- Job: takes the power off a small motor's shaft, as the first gear of a reduction.
- Shaft: 2 mm, knurled to 2.03 mm over its last 3 mm. It ends 7 mm from the motor's face, which is the datum.
- Drives a parallel axis 8.75 mm away at 2.5 turns to 1. The steel wheel there is 3 mm wide, from 4 to 7 mm, and its teeth will be made to suit this part.
- Another gear crosses the motor's axis from 7.5 mm on; stay behind it.
- Load: 12 mN m at stall. Speed: up to 6,000 rpm, both ways.
- Lightly greased, in a closed box.
- 10,000 a year.

A ratio of 2.5 over 8.75 mm gives a pitch diameter of 5 mm. Module 0.5 makes that 10 teeth against 25. Ten plain teeth would be badly undercut, so I shift the profile by 0.4 of the module, and the wheel takes the opposite shift to keep the distance. The root circle grows to 4.15 mm, which leaves 1.07 mm of metal round the 2 mm bore.

The tooth force is 12 / 2.5 = 4.8 N. Over 3 mm of width, with a form factor of 0.3, that is 11 MPa, so brass is strong enough. It also cuts quickly and runs well on steel. The blank is turned, reamed and parted off, then hobbed.

The part is 3 mm long, as long as the knurl, and is pressed on flush with the shaft's end. A 0.3 mm lead-in at one end of the bore starts it straight.

CAD program (FreeCAD, mm):

```python
"""Motor pinion. It is pressed on until the flat ram meets the end of the motor's shaft.

z = 0 is the end with the lead-in, which faces the motor and stands 4 mm from the motor's face; z runs towards the shaft's end.
"""

from math import acos, cos, degrees, pi, radians, sin, tan

import FreeCAD as App
import Part
from FreeCAD import Vector

LEAD_IN = 0.3  # chamfer of seats, bores and pins that are pressed or slid together
MODULE, PRESSURE_ANGLE, TOOTH_THINNING = 0.5, 20, 0.04
MOTOR_TEETH = 10
FIRST_SHIFT = 0.4
WHEEL_B = 3
ROTOR_SHAFT_D = 2


def polar(radius, angle):
    return Vector(radius * cos(radians(angle)), radius * sin(radians(angle)), 0)


def half_section(points):
    """A closed (radius, z) outline, to be revolved about Z."""
    corners = [Vector(r, 0, z) for r, z in points]
    return Part.Face(Part.makePolygon(corners + corners[:1]))


def seat(d, depth):
    """A reamed hole with a lead-in, going up from z = 0."""
    section = half_section([(0, 0), (d / 2 + LEAD_IN, 0), (d / 2, LEAD_IN), (d / 2, depth), (0, depth)])
    return section.revolve(Vector(0, 0, 0), Vector(0, 0, 1), 360)


def gear_outline(teeth, shift):
    """Involute spur teeth, one of them on +x."""
    alpha, pitch_r = radians(PRESSURE_ANGLE), MODULE * teeth / 2
    base_r, tip_r, root_r = pitch_r * cos(alpha), pitch_r + MODULE * (1 + shift), pitch_r - MODULE * (1.25 - shift)
    thickness = MODULE * (pi / 2 + 2 * shift * tan(alpha)) - TOOTH_THINNING

    def half_angle(r):
        roll = acos(min(base_r / r, 1))
        return degrees(thickness / (2 * pitch_r) + tan(alpha) - alpha - tan(roll) + roll)

    start_r = max(base_r, root_r)
    flank = (start_r, (start_r + tip_r) / 2, tip_r)
    edges = []
    for k in range(teeth):
        at, step = 360 * k / teeth, 360 / teeth
        rising = [polar(r, at - half_angle(r)) for r in flank]
        falling = [polar(r, at + half_angle(r)) for r in reversed(flank)]
        root = [polar(root_r, at + a) for a in (half_angle(root_r), step / 2, step - half_angle(root_r))]
        if root_r < base_r:
            edges.append(Part.LineSegment(polar(root_r, at - half_angle(base_r)), rising[0]).toShape())
        edges.append(Part.Arc(*rising).toShape())
        edges.append(Part.Arc(rising[-1], polar(tip_r, at), falling[0]).toShape())
        edges.append(Part.Arc(*falling).toShape())
        if root_r < base_r:
            edges.append(Part.LineSegment(falling[-1], root[0]).toShape())
        edges.append(Part.Arc(*root).toShape())
    return Part.Face(Part.Wire(edges))


part = gear_outline(MOTOR_TEETH, FIRST_SHIFT).extrude(Vector(0, 0, WHEEL_B))
part = part.cut(seat(ROTOR_SHAFT_D, WHEEL_B))

result = part
Part.show(result)
```
